In a small servo's gear train this gear takes the drive from one gear on a neighbouring axis and hands it to another on that same axis, 6.0 mm away. Heights in mm run from the upper face of the first gear's wheel.

- Driver: pinion, module 0.2, 11 teeth, shift +0.4, height 0 to 1.6.
- Driven: wheel, module 0.25, 38 teeth, shift -0.4, height 4.7 to 6.2. Below it, from 1.6, turns its ø4.74 pinion.
- Own axis: fixed hardened pin, ø1.0. A fixed hood, ø4.6, surrounds it up to 1.6, then a ø3.0 boss up to its thrust face at 2.9. The upper thrust face is at 6.3.
- Stall: 0.038 N m, with 27 N on the driven mesh; 426 rpm at full speed.
- Play at the servo's arm matters. Greased, outdoors.
- 50,000 a year.

The centre distance fixes the teeth: 49 at module 0.2 for the wheel and 10 at module 0.25 for the pinion, with shifts opposite to their mates.

The fixed hood stands where a normal hub would be, so the hub is a hollow bell. It is 6.6 mm outside and 5.0 mm inside, and clears the hood by about 0.2 mm all round. Outside it passes the neighbouring ø4.74 pinion by 0.33 mm. The wheel is 0.8 mm wide and runs 0.4 mm clear of the faces above and below. Above the bell the pinion is 1.9 mm long and covers the driven wheel's full width.

Wheel, bell and pinion are one piece of 16MnCr5, metal injection moulded and case-hardened. A hob would have no run-out at the bell. The bore has 0.015 mm of play on the pin and is 3.2 mm long, which limits tilt. Between bore and tooth root 0.53 mm of steel remains, and the roots are filleted.

The part in CadQuery (millimetres):

```python
"""Second gear. It is built up from its wheel's lower face, z = 0, which is height 0.4 in the brief.

FIRST_Z, SECOND_Z, THIRD_Z and GEAR_TOP count from the servo's bottom, where the brief's height 0 is at 21.0.
"""

import math
import cadquery as cq

EDGE_R = 0.3
STAGE_2 = (0.2, 11, 49, 0.4, 0.04)
STAGE_3 = (0.25, 10, 38, 0.4, 0.03)
PRESSURE_ANGLE, ROOT_FILLET = 20, 0.35  # the fillet in modules; all teeth and pins run greased
SHORT_PIN_D = 1.0
BORE_PLAY, BORE_LEAD_IN = 0.015, 0.1  # the bores are cored true to the teeth and broached; hardening then moves them by 0.1%, about 0.001
GEAR_GAP = 0.4
FIRST_Z, FIRST_WHEEL_W, SECOND_WHEEL_W = 20.2, 0.8, 0.8
HUB_D, HUB_ROOM_D, HUB_ROOM_H = 6.6, 5.0, 2.6
THIRD_WHEEL_W, THIRD_PINION_W = 1.5, 3.1
FIRST_PINION_W = SECOND_WHEEL_W + 2 * GEAR_GAP
SECOND_Z = FIRST_Z + FIRST_WHEEL_W + GEAR_GAP
THIRD_Z = FIRST_Z + FIRST_WHEEL_W + FIRST_PINION_W
HUB_H = THIRD_Z + THIRD_PINION_W - GEAR_GAP - SECOND_Z
GEAR_TOP = THIRD_Z + THIRD_PINION_W + THIRD_WHEEL_W


def tip_d(module, teeth, shift):
    return module * (teeth + 2 + 2 * shift)


def root_d(module, teeth, shift):
    return module * (teeth - 2.5 + 2 * shift)


def pinion_of(stage):
    return stage[0], stage[1], stage[3]


def wheel_of(stage):
    return stage[0], stage[2], -stage[3]


def toothed(module, teeth, shift, backlash=0.0):
    """An involute spur outline with filleted roots, and one tooth on +X."""
    alpha, pitch_r = math.radians(PRESSURE_ANGLE), module * teeth / 2
    base_r, root_r, top_r = pitch_r * math.cos(alpha), root_d(module, teeth, shift) / 2, tip_d(module, teeth, shift) / 2
    involute = lambda a: math.tan(a) - a
    half_tooth = (module * (math.pi / 2 + 2 * shift * math.tan(alpha)) - backlash) / (2 * pitch_r) + involute(alpha)
    half = lambda r: half_tooth - involute(math.acos(min(1, base_r / r)))
    polar = lambda r, a: (r * math.cos(a), r * math.sin(a))

    # The flank's normal through the fillet's centre touches a circle of radius normal_r
    fillet_r = ROOT_FILLET * module
    centre_r = root_r + fillet_r
    normal_r = min(base_r, math.sqrt(centre_r**2 - fillet_r**2))
    reach = math.sqrt(centre_r**2 - normal_r**2)
    flank_r = math.hypot(normal_r, reach - fillet_r)
    centre_a = half(flank_r) + math.atan2(reach, normal_r) - math.atan2(reach - fillet_r, normal_r)
    half_sweep = math.atan2(normal_r, reach) / 2
    mid_x, mid_y = centre_r - fillet_r * math.cos(half_sweep), fillet_r * math.sin(half_sweep)
    mid_r, mid_a = math.hypot(mid_x, mid_y), centre_a - math.atan2(mid_y, mid_x)

    radii = [flank_r + (top_r - flank_r) * k / 7 for k in range(8)]
    pitch = 2 * math.pi / teeth
    outline = cq.Workplane("XY").moveTo(*polar(flank_r, -half(flank_r)))
    for k in range(teeth):
        a, b = k * pitch, (k + 1) * pitch
        rise, fall = ([polar(r, a + way * half(r)) for r in radii] for way in (-1, 1))
        outline = (
            outline.spline(rise[1:], includeCurrent=True)
            .threePointArc(polar(top_r, a), fall[-1])
            .spline(fall[-2::-1], includeCurrent=True)
            .threePointArc(polar(mid_r, a + mid_a), polar(root_r, a + centre_a))
            .threePointArc(polar(root_r, (k + 0.5) * pitch), polar(root_r, b - centre_a))
            .threePointArc(polar(mid_r, b - mid_a), polar(flank_r, b - half(flank_r)))
        )
    return outline.close()


def wheel(stage):
    return toothed(*wheel_of(stage), backlash=stage[4])


def pinion(stage):
    return toothed(*pinion_of(stage))


def bore(d, low, high):
    """A gear's bore along Z, with a lead-in at each end."""
    r, mouth = d / 2, d / 2 + BORE_LEAD_IN
    return (
        cq.Workplane("XZ")
        .polyline([(0, low), (mouth, low), (r, low + BORE_LEAD_IN), (r, high - BORE_LEAD_IN), (mouth, high), (0, high)])
        .close()
        .revolve(360, (0, 0, 0), (0, 1, 0))
    )


def make_second_gear():
    # The tall hub is hollow, and covers the hood
    hub = (
        cq.Workplane("XY")
        .workplane(offset=SECOND_WHEEL_W)
        .circle(HUB_D / 2)
        .extrude(HUB_H - SECOND_WHEEL_W, taper=1)
        .faces(">Z")
        .edges()
        .fillet(EDGE_R)
    )
    room = cq.Workplane("XY").circle(HUB_ROOM_D / 2).extrude(HUB_ROOM_H, taper=1)
    return (
        wheel(STAGE_2)
        .extrude(SECOND_WHEEL_W)
        .union(hub)
        .cut(room)
        .union(pinion(STAGE_3).extrude(GEAR_TOP - SECOND_Z - HUB_H).translate((0, 0, HUB_H)))
        .cut(bore(SHORT_PIN_D + BORE_PLAY, HUB_ROOM_H, GEAR_TOP - SECOND_Z))
    )


result = make_second_gear()
```
